Bolts hold the wear plates in a rock crusher, and stacks of disc springs under twelve of their nuts keep them tight as the plates bed in. Grit must be kept out of the stack, and the nut needs something to press on.

- Bolt: M36, through the middle. Its nut is 55 mm across flats.
- Stack: ten discs of 71 mm outside and 36 mm inside diameter, each 4 mm thick. It is 45 mm high when correctly tightened, at 19 kN, and 40 mm when flat. The top disc bears at its outer rim.
- The stack stands on a machined pad 110 mm across, and nothing may reach past that.
- The fitter has no torque tool for this, and should see from outside when the tension is right.
- Vibration, stone dust and rain.
- 288 a year.

A cup turned upside down over the stack can be washer, cover and gauge at once. It is round throughout, so it is turned from C45 bar and phosphated.

The skirt is 40 mm deep, the height of the flat stack. At the correct 45 mm it therefore stands 5 mm off the pad, and the fitter tightens until he sees that gap. If he goes on, the skirt lands just as the discs go flat. The gap by itself would let in dust and rain, so the stack is packed with water-resistant grease before the cup goes on. Tightening squeezes some of it out, which the fitter wipes off the skirt's edge to see the gap.

The bore of 76 mm leaves the discs 2.5 mm all round while the cup is centred. Its hole of 39 mm lets it sit 1.5 mm off the bolt, which the discs follow closely. In a bore of 73 mm, with 1 mm all round, they would then touch the wall, and the top disc's rim would ride on the corner's radius of 0.8 mm instead of the floor. The bore of 76 mm still leaves them 2.5 - 1.5 = 1 mm at the closest to spread and slide, more than the radius, and the skirt is 6 mm thick.

The floor carries the nut inside and the disc's rim outside, about 8 mm apart. Over the nut's circle, 19,000 x 8 / (π x 55) on 10 mm of thickness gives 53 MPa. The outside, 88 mm, stays within the pad.

The model, in OpenSCAD:

```openscad
// Spring cup. Keeps grit out of a stack of disc springs packed with grease.

$fn = 192;

JAW_HOLE = 39;
DIE_SPRING_H = 45;
CUP_D = 88;
CUP_BORE = 76;  // clears the discs even when the cup sits off centre
CUP_FLOOR = 10;
CUP_GAP = 5;  // the gap under the cup's skirt shows the preload

hole = JAW_HOLE / 2;
bore = CUP_BORE / 2;
r = CUP_D / 2;
skirt = CUP_GAP - DIE_SPRING_H;

// Rounds the inner corners of a profile, leaving the outer ones sharp.
module fillet_inner(radius) {
    offset(r = -radius) offset(delta = radius) children();
}

rotate_extrude()
    fillet_inner(0.8)
        polygon([
            [hole, 0],
            [bore, 0],
            [bore, skirt + 1],
            [bore + 1, skirt],
            [r - 1, skirt],
            [r, skirt + 1],
            [r, CUP_FLOOR - 3],
            [r - 3, CUP_FLOOR],
            [hole, CUP_FLOOR]
        ]);
```
